In a letter sorter, small wheels pass over a row of solenoids. A raised blade must push its wheel sideways as it goes by; a lowered blade must let it pass.

Heights are in mm above the plunger's cross pin in its low position; sideways distances are from the plunger's axis.

- Plunger: 6 diameter, with a slot 1.2 wide from 5 below the pin to its top, 5 above. The pin is 2 thick. Stroke 6, lifting force 1 N; the plunger itself weighs 15 g.
- The slot is set at 18° to the wheels' travel.
- Wheel: 19 diameter, rim 3 thick, lowest point at 59.2. Its pushed face arrives at −1.2 and must leave at 3.8; a detent draws in up to the last 1. The push is about 1 N. Cart and yoke may stand up to 0.4 to either side, and all their wheels with them.
- Neighbouring rims may stand as near as −5.2 and 10.8.
- A 2 mm deck at 28 to 30 will be slotted to suit, and must keep the plunger from turning.
- Thirteen a year.

At 18°, a blade 21 mm wide spans 21 × sin 18° = 6.5 mm sideways. It meets the wheel with 1.6 mm to spare and leaves it 4.9 mm across, where the detent takes over. The near neighbour's rim stays 1.5 mm clear.

The top edge is 56 mm above the pin. Lowered, it passes 3.2 mm under the wheel; raised, it overlaps the rim by 2.8 mm.

I cut it by laser from 1 mm mild steel, which fits the 1.2 mm slot. A 1 N push 30 mm above the deck bends it by only about 0.05 mm. Play counts for more: a deck slot of 21.5 × 1.5 mm leaves the blade 0.25 mm a side and the plunger's slot 0.1 mm, so at the wheel it can lean back by 0.25 + 0.35 × 30/28 = 0.6 mm. The wheel then leaves about 4.2 mm across, and with the cart and yoke 0.4 mm off only 3.8 mm, which is 1.2 mm short and out of the detent's reach. So the deck's slots must be 21.5 × 1.2 mm. The blade then leans by 0.1 + 0.2 × 30/28 = 0.3 mm, and the wheel leaves at least 4.9 − 0.3 − 0.05 − 0.4 = 4.15 mm across, within the detent's last 1 mm. The same play leaves 0.9 of the 1.6 mm where the blade meets the wheel, and 0.8 of the 1.5 mm beside the near neighbour's rim. A wheel also tilts a little on its shaft, so I would try one slot before cutting all thirteen. The blade weighs 8 g, so with the plunger the solenoid lifts 0.23 N of its 1 N.

The foot is 6 mm wide, like the plunger, with a 2.2 mm hole for the pin. It widens above the plunger and reaches full width 15 mm above the pin, so the full width stays in the deck's slot at both ends of the stroke and stops the plunger turning.

The model, in CadQuery:

```python
"""Setter blade."""

import cadquery as cq

WALL = 3
SETTER_RAIL_Z = 1538
SETTER_Z = SETTER_RAIL_Z - WALL
COIL_PLATE_T = 6
COIL_DROP = 45
BLADE_W = 21
BLADE_T = 1
BLADE_TOP = 1563
PLUNGER_D = 6
PLUNGER_EYE = 23
COIL_Z = SETTER_Z - COIL_DROP - COIL_PLATE_T

top, neck = BLADE_TOP - COIL_Z - PLUNGER_EYE, PLUNGER_D / 2
side = [(neck, -4), (neck, 7), (BLADE_W / 2, 15), (BLADE_W / 2, top)]

result = (
    cq.Workplane("XZ")
    .polyline(side + [(-x, z) for x, z in side[::-1]])
    .close()
    .extrude(BLADE_T / 2, both=True)
    .edges("|Y and >Z")
    .fillet(0.5)
    .faces("<Y")
    .workplane(origin=(0, 0, 0))
    .hole(2.2)
)
```
